- Locates a satellite's battery on its flat baseplate: 63 upright cells, 15.3 kg, 33 mm across and 91 mm high.
- Datum: the battery's centre on the baseplate.
- The cells fill x = ±152.5 and y = ±118.5 mm, and stand on a 2 mm pad of 306 × 238 mm.
- Six M5 rods rise from the baseplate between the cells at (±119, ±85), (−17, 17) and (17, −17). They clamp the pack through a lid.
- Solder tags stick out to y = ±127 mm at 93 mm above the baseplate.
- Other equipment and its plugs stay outside x = ±180 and y = ±160 mm.
- Sideways load at 10 g: 1.5 kN.
- One for each satellite, three a year.

A shallow open box is enough, as the rods do the clamping. It is one blank of 2 mm 5052-H32, cut by laser with its corners notched, and four walls bent up on the brake.

Inside it measures 312 × 244 mm, 3.5 mm clear of the cells all round. The walls are 64 mm high. That is above the cells' middle, at about 50 mm, and well below the solder tags.

The walls guide the pack but can't hold it alone: 1.5 kN on a long wall would put about 240 MPa in its bend, above yield. Friction has to carry the launch load. At a coefficient of 0.3 that takes 5 kN of clamping, or 830 N on each rod. Six 5.5 mm holes clear the rods.

CAD program (build123d, mm):

```python
"""Battery tray."""

from functools import cache
from build123d import *

CLEAR = {2: 2.4, 3: 3.4, 4: 4.5, 5: 5.5, 6: 6.6}
F_PITCH = 34
STRING = (3, 7)
STRINGS = 3
BATTERY = (STRINGS * STRING[0] * F_PITCH + 2, STRING[1] * F_PITCH + 2)
BATTERY_TRAY_T = 2
BATTERY_WALL = 60
BATTERY_RODS = [(x * F_PITCH, y * F_PITCH) for x, y in ((-3.5, -2.5), (-3.5, 2.5), (3.5, -2.5), (3.5, 2.5), (-0.5, 0.5), (0.5, -0.5))]


def flange(start, end, leg, t, angle=90, radius=None):
    """The section of a bend (inner radius t, if none is given) and its leg, rising on the right of the line from start to end."""
    along, radius = (Vector(end) - Vector(start)).normalized(), radius or t
    plane = Plane(origin=end, x_dir=(along.Y, -along.X, 0), z_dir=-along)
    with BuildSketch(plane, mode=Mode.PRIVATE) as sketch:
        with BuildLine():
            outer = CenterArc((0, radius + t), radius + t, -90, angle)
            inner = CenterArc((0, radius + t), radius, -90, angle)
            Polyline(outer @ 1, outer @ 1 + (outer % 1) * leg, inner @ 1 + (outer % 1) * leg, inner @ 1)
            Line(outer @ 0, inner @ 0)
        make_face()
    return sketch.sketch


@cache
def make_battery_tray():
    x, y = (v / 2 for v in BATTERY)
    with BuildPart() as tray:
        with BuildSketch():
            Rectangle(*BATTERY)
            with GridLocations(*BATTERY, 2, 2):
                Rectangle(6, 6, mode=Mode.SUBTRACT)
            with Locations(*BATTERY_RODS):
                Circle(CLEAR[5] / 2, mode=Mode.SUBTRACT)
        extrude(amount=BATTERY_TRAY_T)
        for k in (1, -1):
            extrude(flange((k * x, -k * (y - 3)), (k * x, k * (y - 3)), BATTERY_WALL, BATTERY_TRAY_T), 2 * y - 6)
            extrude(flange((k * (x - 3), k * y), (-k * (x - 3), k * y), BATTERY_WALL, BATTERY_TRAY_T), 2 * x - 6)
    return tray.part


result = make_battery_tray()
```
